A servo motor stands upright on a robot's turret and drives the slewing train through this pinion. Going down from the motor's flange face, its Ø35 shaft ends at 79 mm and has a 10 mm key, from 13 to 58.5 mm, whose top is 20.5 mm from the axis; a thicker collar on the shaft ends at 10 mm. A ball bearing of 60 × 95 × 18 mm sits in the turret from 97 to 115 mm. The mating gear, module 3 with 60 teeth, lies from 170 to 205 mm, 117 mm off the axis, and the bore round the pinion there is Ø68. The motor gives 88 N m at peak and turns at up to 3,000 rpm. One is fitted per robot, 150 a year.

The teeth start 89 mm below the end of the motor's shaft, so the pinion has to be a long sleeve with a bearing of its own. The centre distance gives 2 × 117 / 3 − 60 = 18 teeth, with a tip of Ø60. They are 39 mm wide, 2 mm more than the mate at each end.

The tooth load is 88 / 0.027 = 3.3 kN. On so few teeth that calls for case-hardened 16MnCr5, ground after hardening.

Above the teeth a Ø45 neck, 24 mm long, lets the hob run out, because it lies below the tooth roots. Bending there is 3.5 kN × 43.5 mm on 8,950 mm³, or 17 MPa. A Ø68 shoulder and a ground journal take the bearing. The Ø35 bore is 80 mm deep, with a keyway in its upper 50 mm and an M8 set screw opposite. A keyway that ended in solid metal would leave the slotting tool no run-out, so a groove of Ø44, 6 mm wide, is turned in the bore just below it, from 50 to 56 mm deep; the wall there is still 5.5 mm.

The model, in CadQuery:

```python
"""S pinion. z counts up from the robot's floor, with the motor's flange face at 570; the pinion's axis is x = y = 0."""

import math
import cadquery as cq


def polar(radius, angle):
    return radius * math.cos(math.radians(angle)), radius * math.sin(math.radians(angle))


def spaced(count, start=0):
    return [start + 360 * k / count for k in range(count)]


EDGE_BREAK = 0.5
JOURNAL = 0.02
S_MOTOR_SHAFT, S_MOTOR_KEY = 35, (10, 20.5)
MOTOR_COLLAR = 10
BACKLASH = 0.2
MODULE, TEETH, Z0, Z1 = 3, 18, 363, 402
PITCH = MODULE * TEETH / 2
TIP = MODULE * (TEETH / 2 + 1)

S_MOTOR_SEAT = 570
S_BEARING_SEAT = 455
S_PINION_TOP, S_PINION_BORE = S_MOTOR_SEAT - MOTOR_COLLAR, 80
S_PINION_NECK = (22.5, Z1, Z1 + 24)  # radius and ends of the hob's run-out
S_PINION_RELIEF = (22, S_PINION_TOP - 50, S_PINION_TOP - 56)  # radius and ends of the slotting tool's run-out, below the keyway
S_PINION_PROFILE = [(0, Z0), (TIP, Z0), (TIP, Z1), S_PINION_NECK[:2], S_PINION_NECK[::2], (TIP, S_PINION_NECK[2]),
                    (TIP, S_BEARING_SEAT - 7), (34, S_BEARING_SEAT - 7), (34, S_BEARING_SEAT), (30 + JOURNAL / 2, S_BEARING_SEAT), (30 + JOURNAL / 2, S_BEARING_SEAT + 20),
                    (27.5, S_BEARING_SEAT + 20), (27.5, S_PINION_TOP),
                    (S_MOTOR_SHAFT / 2, S_PINION_TOP), (S_MOTOR_SHAFT / 2, S_PINION_RELIEF[1]), S_PINION_RELIEF[:2], S_PINION_RELIEF[::2], (S_MOTOR_SHAFT / 2, S_PINION_RELIEF[2]),
                    (S_MOTOR_SHAFT / 2, S_PINION_TOP - S_PINION_BORE), (0, S_PINION_TOP - S_PINION_BORE)]
S_PINION_KEYWAY = (S_PINION_RELIEF[1], S_PINION_TOP)


def broken(profile, size=EDGE_BREAK):
    """A lathe profile with its square outside corners chamfered."""
    points = []
    for k, p in enumerate(profile):
        corner = cq.Vector(*p)
        back = cq.Vector(*profile[k - 1]) - corner
        ahead = cq.Vector(*profile[(k + 1) % len(profile)]) - corner
        if p[0] > 0 and ahead.cross(back).z > 0:
            points += [(corner + v.normalized() * size).toTuple()[:2] for v in (back, ahead)]
        else:
            points.append(p)
    return points


def flank_point(r, side):
    """A point on a 20 degree involute, in the gap that follows the tooth on +x."""

    def involute(radius):
        angle = math.acos(min(PITCH * math.cos(math.radians(20)) / radius, 1))
        return math.degrees(math.tan(angle) - angle)

    return polar(r, 180 / TEETH + side * (90 / TEETH + math.degrees(BACKLASH / 4 / PITCH) + involute(r) - involute(PITCH)))


def tooth_gap():
    """What the hob takes away between two teeth."""
    base, root, out = PITCH * math.cos(math.radians(20)), PITCH - 1.25 * MODULE, TIP + 0.2
    middle = (2 * base + out) / 3
    return (
        cq.Workplane("XY", origin=(0, 0, Z0))
        .moveTo(*flank_point(out, -1))
        .lineTo(*polar(out + 1, 180 / TEETH))
        .lineTo(*flank_point(out, 1))
        .threePointArc(flank_point(middle, 1), flank_point(base, 1))
        .lineTo(*flank_point(root, 1))
        .lineTo(*flank_point(root, -1))
        .lineTo(*flank_point(base, -1))
        .threePointArc(flank_point(middle, -1), flank_point(out, -1))
        .close()
        .extrude(Z1 - Z0)
    )


wheel = cq.Workplane("XZ").polyline(broken(S_PINION_PROFILE)).close().revolve(360, (0, 0, 0), (0, 1, 0))

tapped = cq.Workplane("YZ", origin=(-28.5, 0, S_PINION_TOP - 25)).circle(8 / 2).extrude(12.5)
wheel = wheel.cut(tapped)

gap = tooth_gap()
for angle in spaced(TEETH):
    wheel = wheel.cut(gap.rotate((0, 0, 0), (0, 0, 1), angle))

# DIN 6885 keyway in a hub, on +x
keyway = cq.Workplane("XY", origin=(0, 0, S_PINION_KEYWAY[0])).box(
    S_MOTOR_KEY[1] + 0.3, S_MOTOR_KEY[0], S_PINION_KEYWAY[1] - S_PINION_KEYWAY[0], centered=(False, True, False)
)
wheel = wheel.cut(keyway)

result = wheel
```
